The 9.96 mm stem of a hand-driven vacuum valve slides 25.7 mm and must be guided and kept from turning, on the greased, room-air side of its bellows. From the back of the bellows' plug, which this part keeps in place, a 35 mm tube bore runs back to two opposite notches, 10 mm wide in a 42 mm register, with floors at 35 mm and a bearing at 36.5 mm; forward, through the plug's and bellows' 18 mm bores, the stem's disc comes to 25 mm. At right angles to the notches, a hardened 4 x 30 mm cross pin travels between 8.3 mm (shut) and 34 mm with a 16 mm screw hub that starts 4.5 mm ahead of it and must show through an 8 mm tube window at 14 mm, in line with a notch; the pin brings 5 N·m, the stem up to 370 N sideways 64 mm ahead when shut, the bellows must breathe, bakes reach 150 °C, and 400 are needed yearly.

One bush does both jobs, guiding the stem and holding the screw's torque. I turn it from phosphor bronze, which runs well on the steel stem and pin, then mill the tabs and saw the slot.

A 15 mm nose reaches 24 mm forward inside the bellows and stops 1.3 mm short of the stem's disc. With the floor behind it, the 10 mm bore is 26.8 mm long, and the nose brings its support 24 mm nearer the side force.

The 34.92 mm barrel has a 4.05 mm slot for the cross pin. Each end of the pin bears over 6.5 mm, so 5 N·m gives 5,000 / (2 × 11.75) = 213 N a side, or 213 / (6.5 × 4) = 8 MPa. Two 9.96 mm tabs pass the torque to the notches. They are 1.4 mm thick and stay 0.1 mm below the bearing.

A 17 mm bore clears the hub, and a 14 mm cross hole shows it in the window. A 3 mm hole through the floor lets the bellows breathe.

CAD program (CadQuery, mm):

```python
"""Guide bush. Its nose guides the stem inside the bellows; the cross pin runs in its slot, and its tabs pass the screw's torque to the notches of the drive flange.

z = 0 is the barrel's front face, 0.3 mm behind the plug's back, and z runs back toward the bearing. The X values count along the stem from the valve's port axis.
"""

import cadquery as cq

EDGE = 0.5
WINDOW_X = 220
GUIDE_BORE = 35
PLUG_X = 197.5
PLUG_T = 8.5
PLUG_PLAY = 0.3
DRIVE_X = 238
DRIVE_T = 3
DRIVE_D = 64
HOUSING_X = DRIVE_X + DRIVE_T
CROSS_PIN_AT = 4.5
STEM_D = 10
RUN_FIT = 0.04
BUSH_D, BUSH_L, GUIDE_FIT, GUIDE_FLOOR, GUIDE_ROOM, GUIDE_SLOT = 15, 24, 0.08, 2.8, 17, 4.05
TAB_D, TAB_W, TAB_T, TAB_R, GUIDE_RECESS_D, SIGHT_D, VENT_D, VENT_R = 41.5, 10, 1.4, 1, 33, 14, 3, 9.5
GUIDE_X = PLUG_X + PLUG_T + PLUG_PLAY
GUIDE_L = HOUSING_X + TAB_T - GUIDE_X


def disc(d, start, end):
    """A cylinder on the z axis of the part in hand."""
    return cq.Workplane("XY", origin=(0, 0, start)).circle(d / 2).extrude(end - start)


def cross_hole(d, z=0):
    """A hole right through, along y."""
    return cq.Workplane("XZ", origin=(0, 0, z)).circle(d / 2).extrude(TAB_D, both=True)


tabs = (
    cq.Workplane("XY", origin=(0, 0, GUIDE_L - TAB_T))
    .rect(TAB_W - RUN_FIT, DRIVE_D)
    .extrude(TAB_T)
    .intersect(disc(TAB_D, GUIDE_L - TAB_T, GUIDE_L))
    .union(disc(GUIDE_BORE - GUIDE_FIT, GUIDE_L - TAB_T, GUIDE_L))
    .edges("|Z")
    .filter(lambda e: 1 < abs(e.Center().y) < GUIDE_BORE / 2)
    .fillet(TAB_R)
)
guide = disc(GUIDE_BORE - GUIDE_FIT, 0, GUIDE_L - TAB_T).faces("<Z").edges().chamfer(EDGE)
nose = disc(BUSH_D, -BUSH_L, 0).faces("<Z").edges().chamfer(EDGE)
slot = (
    cq.Workplane("XY", origin=(0, 0, GUIDE_FLOOR + CROSS_PIN_AT / 2))
    .rect(TAB_D, GUIDE_SLOT)
    .extrude(GUIDE_L)
)

result = (
    guide.union(tabs)
    .union(nose)
    .cut(disc(STEM_D, -BUSH_L, GUIDE_L))
    .cut(disc(GUIDE_ROOM, GUIDE_FLOOR, GUIDE_L))
    .cut(disc(GUIDE_RECESS_D, GUIDE_L - EDGE, GUIDE_L))  # clears the bearing's inner ring
    .cut(slot)
    .cut(cross_hole(SIGHT_D, z=WINDOW_X - GUIDE_X))  # shut, the screw's hub shows in the tube's window
    .cut(disc(VENT_D, -BUSH_L, GUIDE_L).translate((VENT_R, 0, 0)))  # the bellows breathes through here
)
```
